- Carries a robot arm on its pedestal and lets the arm's cables in from below.
- Datum: the pedestal's seat, z = 0, on the arm's turning axis.
- Pedestal: steel plate Ø270 × 18, with eight M12 threads on a 232 circle. Inside the seat its middle, Ø180, stands 1.05 mm higher. Two Ø8 pins stand 12 mm out of the seat on that circle, each midway between two threads; seen from above, the relieved one lies 135° clockwise from the round one.
- Arm: a plug of Ø189.9 enters 22 mm deep from z = 111.5. It has twelve radial M6 threads at z = 100.5 and a Ø4 pin at z = 107.5, midway between two of them and above the round Ø8 pin. A band with a fitted bore of 202, 2 mm thick, covers the screws.
- Below: a cover Ø207 × 3 with four M4 screws on a 196 circle, heads 4 high, must lie above the seat.
- Load: 1,400 N m of tilt or twist.
- The pins' spacing may be some tenths out.
- 500 a year.

Everything here is round about one axis, so the foot is turned from a 6061 ring, then drilled and slotted.

The flange is Ø260 × 32. On the 232 circle, Ø24 washers just fit between the Ø206 body and the flange's chamfered rim. At 1,400 N m of tilt the most loaded bolt takes 4 × 1,400 / (8 × 0.232) = 3.0 kN. The body's wall is 11 mm.

At the top, a Ø190 socket 22 deep takes the plug. Its neck is turned to Ø202, so the band ends flush with the body. Twelve countersunk holes and a slot for the pin match the plug.

Underneath, one pin stands in a reamed hole. The other stands in a slot 8.06 wide, 10 long and 14 deep that points at the first, so an error in spacing can't jam the foot. A 7.5 mm recess hides the cover and its screw heads, 7.04 together. The plate's raised middle ends 4.5 mm inside the heads and 3.4 mm under the cover.

CAD program (CadQuery, mm):

```python
"""Foot, drawn upside down: the socket's mouth lies on z = 0, and the face that stands on the pedestal's seat at z = 111.5."""

import cadquery as cq

FOOT_TO_SHOULDER = 218
PITCH = {2: 0.4, 2.5: 0.45, 3: 0.5, 4: 0.7, 5: 0.8, 6: 1, 8: 1.25, 12: 1.75, 16: 2, 20: 1.5}
CLEARANCE = {2.5: 2.9, 3: 3.4, 4: 4.5, 5: 5.5, 6: 6.6, 8: 9, 12: 13.5}
SUNK_HEAD = 2.24  # ISO 10642: head over thread diameter
SUNK_BELOW = 0.3  # a countersunk head lies this far under the face
SLIP_PLAY = 0.02
LEAD_IN = 0.5
SEAL_GAP = 2.5  # between a housing and the next link
BAND_T = 2
CLOCK_PIN = (4, 10)
CLOCK_SLOT = 7

# The large joint module
r, face, neck, neck_wall = 103, 104, 22, 6
coupling = (12, 6, 16)
neck_r = r - BAND_T
socket_r = neck_r - neck_wall
mouth = face + SEAL_GAP

FOOT_D, FOOT_T, FOOT_PCD, FOOT_BOLTS, FOOT_BOLT_M = 260, 32, 232, 8, 12
FOOT_DOWEL, FOOT_PIN_ANGLE = (8, 24), 135  # a round dowel, and a relieved pin so far round from it
PIN_SLOT_L = 10
PIN_SLOT_W = 8.06
PIN_SLOT_DEPTH = 14
COVER_D = 207
COVER_SUNK = 7.5
COVER_PCD = 196
COVER_SCREW = (4, 10)


def sink_d(m):
    return SUNK_HEAD * m + 2 * SUNK_BELOW


def socket_hole():
    """A countersunk screw hole through the neck, along +x."""
    count, m, _ = coupling
    over = 0.2
    hole_r, sink_r, z = CLEARANCE[m] / 2, sink_d(m) / 2, neck / 2
    return (
        cq.Workplane("XZ")
        .polyline([
            (socket_r - 1, z),
            (socket_r - 1, z + hole_r),
            (neck_r - (sink_r - hole_r), z + hole_r),
            (neck_r + over, z + sink_r + over),
            (neck_r + over, z),
        ])
        .close()
        .revolve(360, (0, z), (1, z))
    )


FOOT_H = FOOT_TO_SHOULDER - mouth
flange, recess, floor = FOOT_H - FOOT_T, COVER_D / 2 + 0.5, FOOT_H - COVER_SUNK

# Half section, from the socket's floor round its mouth to the flange and back through the bore
foot = (
    cq.Workplane("XZ")
    .polyline([
        (socket_r, neck),
        (socket_r, LEAD_IN),
        (socket_r + LEAD_IN, 0),
        (neck_r, 0),
        (neck_r, neck),
        (r, neck),
        (r, flange),
        (FOOT_D / 2 - 2, flange),
        (FOOT_D / 2, flange + 2),
        (FOOT_D / 2, FOOT_H - LEAD_IN),
        (FOOT_D / 2 - LEAD_IN, FOOT_H),
        (recess + LEAD_IN, FOOT_H),
        (recess, FOOT_H - LEAD_IN),
        (recess, floor),
        (socket_r - 3 + LEAD_IN, floor),
        (socket_r - 3, floor - LEAD_IN),
        (socket_r - 3, neck),
    ])
    .close()
    .revolve(360, (0, 0), (0, 1))
)

# Foot bolts and dowels
foot = (
    foot.copyWorkplane(cq.Workplane("XY", origin=(0, 0, FOOT_H)))
    .polarArray(FOOT_PCD / 2, 180 / FOOT_BOLTS, 360, FOOT_BOLTS)
    .hole(CLEARANCE[FOOT_BOLT_M])
    .polarArray(FOOT_PCD / 2, 0, FOOT_PIN_ANGLE, 2)
    .hole(FOOT_DOWEL[0] + SLIP_PLAY)
)

# Tapped holes for the cover
cover_m = COVER_SCREW[0]
foot = (
    foot.copyWorkplane(cq.Workplane("XY", origin=(0, 0, floor)))
    .polarArray(COVER_PCD / 2, 0, 360, 4)
    .hole(cover_m, 8)
    .polarArray(COVER_PCD / 2, 0, 360, 4)
    .hole(cover_m - PITCH[cover_m], 8 + 3 * PITCH[cover_m])
)

# Coupling screws round the neck
screw_hole = socket_hole()
for k in range(coupling[0]):
    angle = (180 + 360 * k) / coupling[0]
    foot = foot.cut(screw_hole.rotate((0, 0, 0), (0, 0, 1), angle))

# Clock slot through the neck of the socket, open at its mouth
clock_slot = (
    cq.Workplane("XY")
    .box(neck_wall + 2, CLOCK_PIN[0] + SLIP_PLAY, CLOCK_SLOT, centered=(False, True, False))
    .translate((socket_r - 1, 0, 0))
)
foot = foot.cut(clock_slot)

# Slot for the relieved pin
pin_slot = (
    cq.Workplane("XY", origin=(0, 0, FOOT_H))
    .polarArray(FOOT_PCD / 2, FOOT_PIN_ANGLE, 360, 1)
    .slot2D(PIN_SLOT_L, PIN_SLOT_W, 90 - FOOT_PIN_ANGLE / 2)
    .extrude(-PIN_SLOT_DEPTH)
)
foot = foot.cut(pin_slot)

result = foot
```
